The base rail of our wheeled walking frame is a welded box of 2 mm steel sheet. Along most of its length a sloping 2 mm facet replaces the upper inside corner; then the facet stops and the corner runs on square. That leaves a three-cornered hole facing forward, which must be closed before painting.

Take the inside corner of the square part as datum, where the side sheet's inner face meets the top sheet's underside. The hole runs 28 mm across under the top and 15 mm down the side, measured to the facet's inner face. The facet's cut end butts squarely against your part, which sits just inside the square corner. Room there is 60 mm across and down. It carries no load of its own, but the seam must be tight and strong enough for knocks from shoes and door frames. We need 300 a year.

The hole is a triangle of 28 by 15 mm, so the part is a flat triangular plate, laser cut from 2 mm S235 like the sheets it is welded to. Equal thickness lets one weld setting serve the whole corner.

I make it larger than the hole, 34 by 19 mm. The facet's end then lands on the plate's face instead of meeting it edge to edge, and a few millimetres of plate remain behind it all along the slope. Small errors in the facet's height or slope leave no gap. A facet cut short does leave one, as wide as it is short, and the weld must fill it.

The two straight edges lie against the side sheet and the top sheet and locate the plate across and in height without a jig. Along the rail they leave it free, so its front face is set flush with the front ends of those two sheets before it is tacked. The far tip is cut off to a 2 mm edge, because a feather edge would burn away under the arc. With no bends and no holes, the plate can be turned round for the other rail.

The model, in CadQuery:

```python
"""Bevel end."""

import cadquery as cq

RAIL_SHEET = 2
RAIL_BEVEL = (30, 17)

w, h = RAIL_BEVEL
result = (
    cq.Workplane("XZ")
    .polyline([(0, 0), (0, -h - 2), (w + 4, -2), (w + 4, 0)])
    .close()
    .extrude(RAIL_SHEET / 2, both=True)
)
```
